A removable equipment box stands on the flat deck of a robot cart. Along each side, a low guide must keep the box centred while it is lowered and when somebody pushes it.

Measure across from the middle of the rail under the deck's edge, and along from the guide's own middle:

- The box wall's outer face is 20 mm inboard; the deck's edge is 15 mm outboard.
- The 5 mm deck has two clearance holes for M6 over the rail, 141 mm each way from the middle, with M6 nuts in the rail below.
- A bracket's foot begins 164 mm behind the middle. The box ends 191 mm ahead of it.
- Sideways push: 100 N.
- One design must serve both sides: 100 pieces a year, for indoor use.

A flat strip is enough, because it only has to catch the foot of the wall. I laser-cut it from 3 mm aluminium 5052, break its rim and anodise it.

The strip is 34 mm wide. Its inner edge lies 19 mm from the rail's middle, which leaves 1 mm to the box, and its outer edge is flush with the deck. At 322 mm long it stops 3 mm short of the bracket's foot.

Two 6.6 mm holes use the deck's own screw places, so the same M6 screws hold strip and deck to the rail. The holes are symmetrical along the length. Turned half round, the strip therefore fits the other side, and one drawing covers both. The 100 N push goes into two M6 screws, which hardly notice it.

CAD program (CadQuery, mm):

```python
"""Deck strip. The two strips keep the box in the middle of the deck."""

import cadquery as cq

CLEARANCE = {2: 2.4, 2.5: 2.9, 3: 3.4, 4: 4.5, 5: 5.5, 6: 6.6}
BAR = 30
HALF = BAR / 2
DECK_HALF = 230
SIDE_X = DECK_HALF - HALF
STRIP_W, STRIP_T, STRIP_FROM, STRIP_TO = 34, 3, 30, 352
STRIP_X, STRIP_Y, STRIP_SCREWS = DECK_HALF - STRIP_W / 2, (STRIP_FROM + STRIP_TO) / 2, (50, 332)


def block(size, radius, place=(0, 0, 0)):
    """A block with round upright corners that stands on the place."""
    return (
        cq.Workplane("XY")
        .box(*size, centered=(True, True, False))
        .edges("|Z")
        .fillet(radius)
        .translate(place)
    )


strip = (
    block((STRIP_W, STRIP_TO - STRIP_FROM, STRIP_T), 2, (STRIP_X - SIDE_X, 0, 0))
    .faces(">Z")
    .workplane(origin=(0, 0, STRIP_T))
    .pushPoints([(0, y - STRIP_Y) for y in STRIP_SCREWS])
    .hole(CLEARANCE[6])
)

result = strip
```
